- Needed: 500,000 a year, five to each battery protection board.
- The part is the terminal between a cell strap and the board's copper. The strap is spot-welded to its top by the pack builder, with both electrodes above.
- Datum: centre of the underside.
- Below: a flat tinned copper land, 6.5 x 5.0 mm, centred on the datum. The part is reflow-soldered to it and needs 0.25 mm of land showing all round for the fillet.
- Above: a strap running along the 5.0 mm direction, either nickel-clad copper 6 x 0.3 mm or nickel 5 x 0.15 mm.
- Current: 20 A continuous, 300 A for under 1 ms.
- It is picked from tape by a vacuum nozzle.
- Surroundings: dry, inside a wrapped pack, 0 to 40 °C ambient.

Land and fillet leave 6 x 4.5 mm, which also covers the full width of the wider strap.

Nickel alloy 200 suits both joints: it solders, and it welds readily to nickel-faced straps. Copper has less than a fifth of its resistance, so the same weld pulse would heat it far less.

I make the plate 0.4 mm thick, more than the 0.3 mm strap, so the weld can form in nickel before it reaches the solder. Trial welds must confirm this. Current is no problem, though it enters only at the welds: through two spots 1 mm across, 1.6 mm² in all, 20 A is 13 A/mm², but over 0.4 mm of nickel that loses only 0.01 W.

At half a million a year the plate is blanked from strip, one a stroke. It therefore has one thickness and no holes or bends, and the 0.2 mm corner radii spare the punch. Tumbling takes off the burr, so the plate lies flat on the paste. The plain top gives the nozzle a sealing face and leaves the welder free to place his electrodes.

CAD program (OpenSCAD, mm):

```openscad
// Weld plate.

$fn = 96;

plate_l = 6;
plate_w = 4.5;
plate_t = 0.4;
plate_r = 0.2;  // corners of the punch

linear_extrude(plate_t)
    offset(r = plate_r)
        square([plate_l - 2 * plate_r, plate_w - 2 * plate_r], center = true);
```
